This pin locks a folding drone arm for flight, and is drawn sideways by hand to free it.

Measure from the joint's middle along the pin. The fixed fork has reamed 4 mm holes through lugs from 7.05 to 14 on both sides. Between them the arm's half holds plain bushes, bore 4, each 4 long and ending at 6.95. The pin is bonded into a plastic lever with a 4.1 hole, which lies from 14 to 24.5 on one side.

Drawn 23.5 mm, the pin must free the arm but stay in the near lug. A 1.5 mm cross pin fixed in that lug, centred at 12 and 2.25 from your axis, has to stop it there.

The joint is rated at 15 N m, with 32 mm between this pin and the pivot. It lives outdoors, and we need 240 a year.

15 N m over 32 mm puts 469 N on the pin, 234 N at each side. Turned stainless bar gives the fit and resists rain.

The shank is 3.97 mm, for 0.03 of play in the reamed holes. From the middle of a bush to the middle of a lug is about 5.5 mm. At the flat the section modulus is some 4.8 mm³, so bending is 234 x 5.5 / 4.8 = 270 MPa. Soft 304 would yield at that; 420 does not.

The flat is milled 1.4 from the axis, which leaves 0.1 to the cross pin. It is 25.7 long and ends before the tip, so the full round there meets the cross pin after 23.5 mm. It starts just inside the fork, so the lever is bonded on a full round. The shank is 40.5 long and stands 2 mm out of the far lug. A 6 mm head bears on the lever, and a tapered tip finds the holes.

The part in CadQuery (millimetres):

```python
"""Lock pin. z = 0 is the head's seat on the lever, 24.5 from the joint's middle; z runs from there through the joint to the tip."""

import cadquery as cq

FORK_Y = (7.05, 14)
PIN_D = 4
PIN_PLAY = 0.03
LEVER_Y = (21.5, 24.5)
LOCK_FLAT, KEEPER_PIN, KEEPER_Y = 1.4, (1.5, 10), 12  # a spring pin in the fork rides on a flat of the lock pin and keeps it captive
LOCK_PULL = 23.5
LOCK_PROUD = 2

PIN_R = (PIN_D - PIN_PLAY) / 2
LOCK_L = LEVER_Y[1] + FORK_Y[1] + LOCK_PROUD
LOCK_PIN_PROFILE = [(0, -1.2), (2.6, -1.2), (3, -0.8), (3, 0), (PIN_R, 0), (PIN_R, LOCK_L - 1.2), (PIN_R - 0.6, LOCK_L), (0, LOCK_L)]
LOCK_FLAT_Z = (LEVER_Y[1] - KEEPER_Y - KEEPER_PIN[0], LEVER_Y[1] - KEEPER_Y + LOCK_PULL + 0.7)

pin = cq.Workplane("XZ").polyline(LOCK_PIN_PROFILE).close().revolve(360, (0, 0), (0, 1))
flat = (
    cq.Workplane("XY", origin=(-PIN_D, 0, LOCK_FLAT_Z[0]))
    .box(PIN_D - LOCK_FLAT, 2 * PIN_D, LOCK_FLAT_Z[1] - LOCK_FLAT_Z[0], centered=(False, True, False))
)

result = pin.cut(flat)
```
